This is the visible metal shell of a round bulkhead instrument. It must match chromed companions and hold a glass front against a seal. Heights are from the bulkhead.

- Base 175 mm and drum 153 mm across; front no more than 45 mm from the bulkhead.
- Glass: 150 mm across, front face at 37.5, with a 1.5 mm bevel at 45 degrees. An O-ring of 2.5 mm cord and 147 mm bore lies on the bevel and needs 15 to 25% squeeze.
- A white inner wall, 139 mm across, should show fully through the opening.
- Glass and works, up to 150.6 mm across, enter from behind.
- Three spring clips at 30, 150 and 280 degrees pull the shell towards the bulkhead with 80 N each. Their toes, 16 mm wide, bear at 83 mm radius, height 1.8. A 4 mm tooth on each reaches 85 mm radius and fixes the shell's angle.
- No fastener or joint visible; salt air; 250 g at most.
- 3,000 a year.

The shell needs a lip in front, an inward ledge behind and a bright skin without joints. I spin it from 0.8 mm drawing brass over a split mandrel, which can be taken out past the ledge. That keeps it near 195 g, and at 3,000 a year it avoids a set of drawing tools. Notching and polishing follow, then nickel and chrome, because plating would crack if it were formed.

The corner behind the lip has an inside radius of 1.8 mm. It leaves 2.0 mm across the diagonal to the glass's bevel, so the 2.5 mm cord is squeezed by a fifth. The opening is 139 mm, and the lip's edge turns down by about half a millimetre, still 1.2 mm clear of the glass.

At the base the rim rolls round to a flat hem, 1 mm off the bulkhead, with its inner face at 1.8 for the clips. The hem ends at 81 mm radius, so the works pass. Three notches 4.4 mm wide take the teeth.

CAD program (CadQuery, mm):

```python
"""Case."""

from math import hypot, radians, tan
import cadquery as cq

SHEET = 0.8
HEIGHT, DRUM_R, FLANGE_R, WINDOW_R = 40, 76.5, 87.5, 69.5
LIP_R, LIP_SLOPE = 71, 18  # the lip turns down towards the glass
STEP_R, STEP_Z, STEP_SLOPE = 78.5, 10.5, 35
FLANGE_Z = 4.8
HEM_R, HEM_Z = 81, 1  # the rim is rolled inward to a hem, which stays this far off the wall
BEND_R, RIM_R = 2.2, (FLANGE_Z - HEM_Z - SHEET) / 2  # in the middle of the sheet
NOTCH_W, NOTCH_R, NOTCH_CORNER = 4.4, 86, 1.1  # in the hem, for each clip's tooth
CLIPS = (30, 150, 280)  # uneven, so that the shell fits one way only

half = SHEET / 2


def at(points):
    """A filter for the vertices that lie at the given points."""
    return lambda v: any(hypot(v.X - x, v.Y - y) < 1e-3 for x, y in points)


def sheet_profile():
    """The spun sheet from the window over lip, drum, step and flange, up to the rim."""
    lip_shift = half * tan(radians(LIP_SLOPE / 2))
    step_shift = half * tan(radians((90 - STEP_SLOPE) / 2))
    step_end = STEP_Z - (STEP_R - DRUM_R) * tan(radians(STEP_SLOPE))
    rim = FLANGE_R - half - RIM_R

    # corners of the outer and the inner face: lip, drum, step, step's end, flange
    outer = [
        (LIP_R - lip_shift, HEIGHT),
        (DRUM_R, HEIGHT),
        (DRUM_R, STEP_Z + step_shift),
        (STEP_R, step_end + step_shift),
        (STEP_R, FLANGE_Z),
    ]
    inner = [
        (LIP_R + lip_shift, HEIGHT - SHEET),
        (DRUM_R - SHEET, HEIGHT - SHEET),
        (DRUM_R - SHEET, STEP_Z - step_shift),
        (STEP_R - SHEET, step_end - step_shift),
        (STEP_R - SHEET, FLANGE_Z - SHEET),
    ]
    window_outer, window_inner = [
        (WINDOW_R, z - (r - WINDOW_R) * tan(radians(LIP_SLOPE)))
        for r, z in (outer[0], inner[0])
    ]
    wide = [outer[0], outer[1], inner[2], outer[3], inner[4]]
    tight = [inner[0], inner[1], outer[2], inner[3], outer[4]]

    points = [window_outer, *outer, (rim, FLANGE_Z), (rim, FLANGE_Z - SHEET), *reversed(inner), window_inner]
    return (
        cq.Sketch()
        .polygon([*points, points[0]])
        .vertices()
        .filter(at(wide))
        .fillet(BEND_R + half)
        .reset()
        .vertices()
        .filter(at(tight))
        .fillet(BEND_R - half)
        .reset()
    )


case = cq.Workplane("XZ").placeSketch(sheet_profile()).revolve(360, (0, 0, 0), (0, 1, 0))

# rolled rim and hem
rim_x = FLANGE_R - half - RIM_R
rim_z = FLANGE_Z - half - RIM_R
bead = (
    cq.Workplane("XZ")
    .moveTo(rim_x, FLANGE_Z)
    .threePointArc((FLANGE_R, rim_z), (rim_x, HEM_Z))
    .lineTo(HEM_R, HEM_Z)
    .lineTo(HEM_R, HEM_Z + SHEET)
    .lineTo(rim_x, HEM_Z + SHEET)
    .threePointArc((FLANGE_R - SHEET, rim_z), (rim_x, FLANGE_Z - SHEET))
    .close()
    .revolve(360, (0, 0, 0), (0, 1, 0))
)
case = case.union(bead)

notch = (
    cq.Workplane("XY", origin=(0, 0, HEM_Z))
    .box(NOTCH_R, NOTCH_W, 2 * SHEET, centered=(False, True, False))
    .edges("|Z")
    .fillet(NOTCH_CORNER)
)
for angle in CLIPS:
    case = case.cut(notch.rotate((0, 0, 0), (0, 0, 1), angle))

result = case
```
